After a lineman lets go, this spring must turn a fuse's latch hood shut again. It sits on the hood's 5 mm pin, in a channel 11 mm wide. Measured from the pin's axis with the hood shut, the fixed seat lies 5.1 mm below and the hood's seat 8.4 mm above, both about 17 to 18 mm behind. Lifting the hood turns its seat 14° towards the fixed one, and the moment may rise by no more than 0.15 N·m on the way. Outdoors, wet, no lubrication; 20,000 springs a year.

Two seats behind a pin suggest a torsion coil on the pin itself, bent from stainless wire that needs no plating.

I take 1.6 mm wire on a mean diameter of 8 mm. The bore is 6.4 mm, so it stays free on the pin as it winds up, and the index of 5 is easy to coil. Its 4.42 turns at 1.8 mm pitch make 9.6 mm of length, inside the 11 mm channel.

The rate is E d⁴ / (67.8 D N) = 185,000 × 6.55 / (67.8 × 8 × 4.42), about 505 N·mm per radian. Over 14° the moment rises by 0.12 N·m. The 18 mm legs leave the coil at opposite ends, one below and one above, so they close side by side without touching.

The program draws the spring as coiled, with its free legs 29° apart. The shut hood presses them together to 13°. Coiled to 13°, they would just reach both seats, with no moment left there, and could leave the hood ajar. The 16° between make the moment 0.14 N·m with the hood shut and 0.26 N·m with it lifted; the rise stays 0.12 N·m.

CAD program (FreeCAD, mm):

```python
"""Hood spring, drawn as coiled, before the hood presses its legs together.

The pin's axis is Z, with the origin at mid-coil. Within 1 degree, -Y points behind the pin and +X down.
"""

from math import cos, radians, sin

import FreeCAD as App
import Part
from FreeCAD import Vector

WIRE_D = 1.6
COIL_D = 8
COIL_PITCH = 1.8
COIL_TURNS = 4
SPRING_LEG = 18
LEG_DOWN = 1
LEG_UP = 12
SPRING_FREE = 16  # how much further apart the free legs stand than with the hood shut
COIL_ANGLE = 360 * COIL_TURNS + 180 - LEG_DOWN - LEG_UP - SPRING_FREE


def polar(length, angle):
    return Vector(length * cos(radians(angle)), length * sin(radians(angle)), 0)


def spring_line():
    height = COIL_PITCH * COIL_ANGLE / 360
    coil = Part.makeHelix(COIL_PITCH, height, COIL_D / 2)
    coil.translate(Vector(0, 0, -height / 2))
    bottom = coil.Vertexes[0].Point
    top = coil.Vertexes[-1].Point
    leg_down = Part.makeLine(bottom - polar(SPRING_LEG, 90), bottom)
    leg_up = Part.makeLine(top, top + polar(SPRING_LEG, 90 + COIL_ANGLE))
    return Part.Wire([leg_down] + coil.Edges + [leg_up])


path = spring_line()
start = Vector(COIL_D / 2, 0, path.Edges[0].Vertexes[0].Z) - polar(SPRING_LEG, 90)
profile = Part.Wire(Part.makeCircle(WIRE_D / 2, start, Vector(0, 1, 0)))

# solid, Frenet
result = path.makePipeShell([profile], True, True)
Part.show(result)
```
